- The deck of a console that carries a robot arm outside a cabinet wall.
- Datum: the wall's outer face and the console's centreline.
- Below: two upright steel cheeks, outer faces 108 mm either side of the centreline, 6 mm thick, reaching 193 mm from the wall.
- Round them: a sheet cover, 220 mm wide and 246 deep, with outer corners of 48 mm radius. The deck must shelter its upper edge.
- Above: the arm's bracket, with a flat 10 mm foot and M10 screws at 83 and 188 mm from the wall, 61 either side. Nobody should have to reach under the deck to hold nuts.
- Hung below: a cable clip on an M6 screw, 128 mm from the wall and 19.5 to one side.
- Load: 500 N m in any direction, and 430 N of weight.
- Indoors, beside an operator. 100 a year.

With nobody to hold nuts, the deck itself has to be the thread, and that sets its thickness. I take 10 mm S235 plate, laser cut and tapped M10 in four places and M6 in one, tumbled so that no edge is raw, and welded onto the cheeks.

The plate is 230 mm wide and reaches 251 from the wall, 5 mm past the cover all round. Its front corners have a radius of 53, concentric with the cover's 48, so the overhang stays even.

The screws stand 105 mm apart one way and 122 the other. 500 N m is worst across a diagonal, where one screw takes a share from both ways: 500 / 2 x √(1 / 0.105² + 1 / 0.122²) = 3.1 kN. It pulls 41 mm inside its cheek. The front screws stand only 5 mm short of the cheeks' ends, so I count a strip of those 5 mm and half the screws' pitch, 57 mm wide. The stress is 3100 x 41 / (57 x 10² / 6) = 134 MPa, under three fifths of the steel's yield.

The model, in build123d:

```python
"""Console top. The wall's outer face is x = 597, the console's centreline y = 240, and the deck's underside z = 876."""

from math import radians, sin, tan
from build123d import *

LENGTH = 1200
PLATE = 10
SETBACK = 3
END_X = LENGTH / 2 - SETBACK
CLIP = (12, 1.5, 2.4, 9, 6)
CLIP_W, CLIP_T, CLIP_TAB, CLIP_REACH, _ = CLIP
CONSOLE_Y, CONSOLE_W, CONSOLE_Z, CONSOLE_OUT, CONSOLE_NOSE = 240, 220, (720, 876), 248, 48
MOUNT_SCREW_X = (680, 785)
MOUNT_SCREW_Y = 61
CONNECTOR_D, CONNECTOR_L, CONNECTOR_X = 21, 50, 750  # M17 coupling of the robot cable, inside the console
DOWN = (Align.CENTER, Align.CENTER, Align.MAX)
Y = Vector(0, 1, 0)
Z = Vector(0, 0, 1)


def frame(origin, z, x=None):
    return Location(Plane(origin=origin, z_dir=z, x_dir=x))


def outline(points, plane=Plane.XZ):
    """A closed sketch. A third number rounds that corner, or chamfers it if it is negative."""
    corners, edges = [Vector(*p[:2]) for p in points], []
    ends = []
    for k, p in enumerate(points):
        here = corners[k]
        back, on = ((corners[(k + way) % len(points)] - here).normalized() for way in (-1, 1))
        size, half = p[2] if len(p) > 2 else 0, radians(back.get_angle(on)) / 2
        cut = size / tan(half) if size > 0 else -size
        ends.append((here + back * cut, here + on * cut))
        if size > 0:
            edges.append(Edge.make_three_point_arc(ends[k][0], here + (back + on).normalized() * (size / sin(half) - size), ends[k][1]))
        elif size:
            edges.append(Edge.make_line(*ends[k]))
    edges += [Edge.make_line(a[1], b[0]) for a, b in zip(ends, ends[1:] + ends[:1]) if (a[1] - b[0]).length > 1e-6]
    face = Face(Wire(edges))
    return plane * (face if face.normal_at().Z > 0 else -face)


def drill(places, d, depth):
    """Holes along -z of each place, in the part that is being built."""
    with Locations(*places):
        Cylinder(d / 2, depth, align=DOWN, mode=Mode.SUBTRACT)


DECK = CONSOLE_Z[1] + PLATE
MOUNT_SCREWS = [Pos(x, CONSOLE_Y + v * MOUNT_SCREW_Y, DECK) for x in MOUNT_SCREW_X for v in (-1, 1)]
CONNECTOR_CLIP = frame((CONNECTOR_X - CONNECTOR_L / 2, CONSOLE_Y + CLIP_REACH + CONNECTOR_D / 2, CONSOLE_Z[1]), -Z, Y)

nose, w = LENGTH / 2 + CONSOLE_OUT, CONSOLE_W / 2 + 5
with BuildPart() as plate:
    extrude(outline([(END_X, CONSOLE_Y - w), (nose, CONSOLE_Y - w, CONSOLE_NOSE + 5), (nose, CONSOLE_Y + w, CONSOLE_NOSE + 5), (END_X, CONSOLE_Y + w)], Plane.XY.offset(CONSOLE_Z[1])), amount=PLATE)
    drill(MOUNT_SCREWS, 10, PLATE)
    drill([CONNECTOR_CLIP], 6, PLATE)

result = plate.part
```
